Each control surface of a small foam aircraft is moved by a pushrod. The part wanted here is the lever between surface and rod.

- Surface: foam, hinged along the edge of the face opposite the lever. Throw up to ±25°.
- Rod end: a snap clevis with a 1.6 mm pin and a 2.4 mm slot, 11 mm deep. The pin should sit 14 mm off the surface and level with the hinge line, so that both directions move alike.
- A second, shorter lever setting is wanted for more throw.
- On the far face of the foam lies a plate. Its two 4.6 mm posts come through flush with the near face, 15 mm behind the hinge and 8 mm apart, with pilot holes for 2.2 mm screws with 4.2 mm heads.
- Rod force: 11.5 N either way when the servo stalls.
- One pattern for all surfaces, 12,000 a year.

The pin has to stand over the hinge line, while the only firm fixing is 15 mm behind it. So the blade leans forward from a 15 x 15 mm base centred on the two posts.

At 12,000 a year this is an injection-moulded part. PA6 is tough enough for knocks in the grass. The blade is 1.6 mm thick and runs freely in the 2.4 mm slot. At the eye, 11.5 N on 1.6 x 1.6 mm is 4.5 MPa, little for nylon.

The main eye is 14 mm from the surface. The second is 3.5 mm nearer the surface and 3.5 mm further back, a shorter lever that gives more throw. Both are 1.8 mm for the 1.6 mm pin. The base is 1.5 mm thick; its two 2.4 mm holes stand far enough from the blade for the screw heads. The horn is symmetrical about the blade, so it fits left and right.

The part in FreeCAD (millimetres):

```python
"""Horn. The foam's near face is z = 0 and the horn stands down from it, toward -z; the main eye is at y = 0, level with the hinge line, and +y points forward.

Drawn along x from its middle plane, but for the two screw holes, which take a side core along z.
"""

import FreeCAD as App
import Part
from FreeCAD import Vector

HORN_H, HORN_T, HORN_W, HORN_BACK, HORN_BASE, HORN_HOLE = 14, 1.6, 15, 15, 1.5, 1.8
HORN_EYES = [(0, -HORN_H), (-3.5, 3.5 - HORN_H)]
HORN_SCREWS = [(-4, -HORN_BACK), (4, -HORN_BACK)]
ST22 = (2.4, 1.7)


def about(middle, size):
    return middle - size / 2, middle + size / 2


def both_sides(half_outline):
    return [*half_outline, *((-x, y) for x, y in half_outline[::-1] if x)]


def prism(points, way):
    return Part.Face(Part.makePolygon([*points, points[0]])).extrude(way)


(back, front), draft = about(-HORN_BACK, HORN_W), 0.08

outline = both_sides([(0, 0), (HORN_W / 2 + 1, -draft), (HORN_W / 2 + 1, draft - HORN_BASE), (0, -HORN_BASE)])
base = prism([Vector(x, 0, z) for x, z in outline], Vector(0, -2 * HORN_BACK, 0))

outline = both_sides([(0, front), (HORN_W / 2, front - 0.2), (HORN_W / 2, back + 0.2), (0, back)])
plan = prism([Vector(x, y, -HORN_BASE - 1) for x, y in outline], Vector(0, 0, 2 * (HORN_BASE + 1)))
plan = plan.makeFillet(3, [e for e in plan.Edges if e.BoundBox.ZLength > 1 and abs(e.CenterOfMass.x) > 1])

outline = [(front - 0.5, -1), (back + 0.5, -1), (-1, -HORN_H - 4), (5, -HORN_H - 1)]
blade = prism([Vector(-HORN_T / 2, y, z) for y, z in outline], Vector(HORN_T, 0, 0))
blade = blade.makeFillet(2, [e for e in blade.Edges if abs(e.CenterOfMass.x) < 0.01 and e.CenterOfMass.z < -HORN_H])

horn = base.common(plan).fuse(blade).removeSplitter()
holes = [Part.makeCylinder(HORN_HOLE / 2, 4, Vector(-2, y, z), Vector(1, 0, 0)) for y, z in HORN_EYES]
holes += [Part.makeCylinder(ST22[0] / 2, HORN_BASE + 2, Vector(x, y, -HORN_BASE - 1)) for x, y in HORN_SCREWS]

result = horn.cut(holes)
Part.show(result)
```
